Two small gearmotors aim a crawler's camera. Each needs the same toothed wheel on its shaft.

- Shaft: 3 mm, with a flat 1 mm from its centre, ending 10 mm from the motor's face.
- First mate: 60 teeth, module 0.5, 20 degrees, at 19.5 mm centres.
- Second mate: 42 teeth of the same form, at 15 mm centres. Its teeth lie 7.2 to 9.7 mm from the motor's face; the first mate's are wider on both sides.
- Torque: up to 0.12 N m, at about 17 rpm, in both directions.
- The picture should not jump when the motor reverses, so play must be small.
- Closed and dry, with a little grease. Nothing beyond the shaft's end may be needed to hold it.
- 240 a year.

Both centre distances give the same answer: 2 × 19.5 / 0.5 − 60 = 18 teeth, and 2 × 15 / 0.5 − 42 = 18. The outside is then 10 mm.

The face is 2.5 mm wide, to match the narrower mate. At 0.12 N m the tooth force is 0.12 / 0.0045 = 27 N. With a form factor of about 0.3 that bends the tooth with 27 / (2.5 × 0.5 × 0.3) = 72 MPa, which brass C360 carries.

The bore follows the D-shaped shaft with 0.02 mm all round. The flat takes the torque, and retaining compound in the gap removes the play and holds the wheel endwise, so there is no hub and no set screw. Teeth are thinned by 0.05 mm for backlash, enough to run freely.

A turned brass blank is broached for the D, then hobbed.

CAD program (OpenSCAD, mm):

```openscad
// Pinion. z = 0 is its end nearer the motor, 7.2 mm from the motor's face.

$fn = 96;
eps = 0.01;

BOND_GAP = 0.02;
MODULE = 0.5;
BACKLASH = 0.05;
GEAR_FACE = 2.5;
MICRO_TEETH = 18;
MICRO_SHAFT = 3;
MICRO_FLAT = 1;
ARC_STEPS = 12;

function involute(base, r) =
    let (a = acos(min(base / r, 1)))
    tan(a) * 180 / PI - a;

// [radius, half the tooth's angle] along a 20 degree involute, from root to tip.
function flank(module_size, teeth, backlash) =
    let (
        pitch = module_size * teeth / 2,
        base = pitch * cos(20),
        root = pitch - 1.25 * module_size,
        tip = pitch + module_size,
        half = (PI * module_size / 2 - backlash) / (2 * pitch) * 180 / PI
    )
    [for (r = [root, pitch - 0.1 * module_size, tip])
        [r, half + involute(base, pitch) - involute(base, r)]];

// Centre of the circle through three points.
function arc_centre(p) =
    let (
        b = p[1] - p[0],
        c = p[2] - p[0],
        d = 2 * (b[0] * c[1] - b[1] * c[0])
    )
    p[0] + [c[1] * (b * b) - b[1] * (c * c), b[0] * (c * c) - c[0] * (b * b)] / d;

// Points along the shallow arc through three points.
function three_point_arc(p) =
    let (
        centre = arc_centre(p),
        r = norm(p[0] - centre),
        from = atan2(p[0][1] - centre[1], p[0][0] - centre[0]),
        to = atan2(p[2][1] - centre[1], p[2][0] - centre[0]),
        sweep = (to - from + 540) % 360 - 180
    )
    [for (i = [0:ARC_STEPS])
        let (a = from + sweep * i / ARC_STEPS)
        centre + r * [cos(a), sin(a)]];

// One tooth on +x, its foot sunk into the wheel.
module tooth(module_size, teeth, backlash, sunk) {
    side = three_point_arc([for (f = flank(module_size, teeth, backlash))
        f[0] * [cos(f[1]), sin(f[1])]]);
    other = [for (i = [ARC_STEPS:-1:0]) [side[i][0], -side[i][1]]];
    foot = side[0][0] - sunk;
    polygon(concat([[foot, side[0][1]]], side, other, [[foot, -side[0][1]]]));
}

module spur_outline(teeth) {
    circle(r = MODULE * (teeth / 2 - 1.25));
    for (i = [0:teeth - 1])
        rotate(i * 360 / teeth)
            tooth(MODULE, teeth, BACKLASH, MODULE);
}

// The small gearmotor's shaft, flat on +x.
module d_shaft(gap = 0) {
    difference() {
        circle(r = MICRO_SHAFT / 2 + gap);
        translate([MICRO_FLAT + gap, -MICRO_SHAFT / 2])
            square(MICRO_SHAFT);
    }
}

module pinion() {
    difference() {
        linear_extrude(GEAR_FACE)
            spur_outline(MICRO_TEETH);
        translate([0, 0, -eps])
            linear_extrude(GEAR_FACE + 2 * eps)
                d_shaft(gap = BOND_GAP);
    }
}

pinion();
```
